A rod inside the drone's mast makes the rotor head copy the angle of a crank below. I'd like you to design that rod.

It joins two parallel 4 mm steel pins, 137.5 mm apart. The lower pin stands out 5 mm from the crank's face, and a fixed wall 0.3 mm beyond its end keeps the rod from slipping off. The upper one crosses a slot 4.4 mm wide in the head. The head turns on a shaft that is 7.4 mm thick where it crosses the slot, with its axis 11.5 mm from the upper pin. Seen from that pin, the angle between rod and shaft goes from 147° down to 38° at the forward stop, where the shaft comes alongside the rod.

The force reaches 870 N, pushing or pulling. The joints swing through 90° after every take-off and before every landing, without oil, and play shows up directly in the rotor's angle. Count on 80 a year.

Both pins are parallel and the slot is 4.4 mm wide, so a flat bar 4 mm thick does the job. It is 6061-T6, cut on the laser. The two eyes are then drilled and reamed in one jig, which sets their distance.

Each eye is 9.5 mm across with a 5.5 mm hole for a lined bronze bush, so the joint runs dry. The weakest section is beside the hole: (9.5 − 5.5) × 4 = 16 mm², or 54 MPa at 870 N.

In compression the bar must not bow sideways. It is 7.2 mm wide in the middle, which puts buckling near 1.4 kN with pinned ends, a little less for the taper.

Towards the eyes it narrows to 4.4 mm. At the forward stop the shaft's surface is only 3.4 mm from the rod's centre line, and a bar 7.2 mm wide would hit it. Both ends are alike, so it can't be fitted upside down.

CAD program (build123d, mm):

```python
"""Tilt link."""

import math
from build123d import *

PIVOT = (20, 136)  # the head's shaft from the crank's axis, forward and up; the two pins are as far apart
LINK_T = 4
LINK_BUSH = 5.5
LINK_EYE = 9.5
LINK_WIDTHS = (4.4, 7.2)


def outline(points, radius=0.0):
    """A flat face through the points, with rounded corners."""
    if sum(a[0] * b[1] - b[0] * a[1] for a, b in zip(points, points[1:] + points[:1])) < 0:
        points = points[::-1]
    face = Face(Wire.make_polygon(points))
    return face.fillet_2d(radius, face.vertices()) if radius else face


LINK_LENGTH = math.hypot(*PIVOT)


def link_plan():
    end, middle = (width / 2 for width in LINK_WIDTHS)
    half = [(0, end), (0.4 * LINK_LENGTH, middle), (0.6 * LINK_LENGTH, middle), (LINK_LENGTH, end)]
    with BuildSketch() as plan:
        add(outline(half + [(x, -y) for x, y in half[::-1]]))
        with Locations((0, 0), (LINK_LENGTH, 0)):
            Circle(LINK_EYE / 2)
        fillet([v for v in plan.vertices() if abs(v.Y) > 1 and abs(v.X - LINK_LENGTH / 2) > 0.4 * LINK_LENGTH], 2)
    return plan.sketch


plan = link_plan()
cuts = ()
holes = [(x, 0, LINK_BUSH) for x in (0, LINK_LENGTH)]
thickness = LINK_T

with BuildPart() as part:
    with BuildSketch():
        add(plan)
        if cuts:
            add(cuts, mode=Mode.SUBTRACT)
        for x, y, d in holes:
            with Locations((x, y)):
                Circle(d / 2, mode=Mode.SUBTRACT)
    extrude(amount=thickness, dir=(0, 0, 1))

result = part.part
```
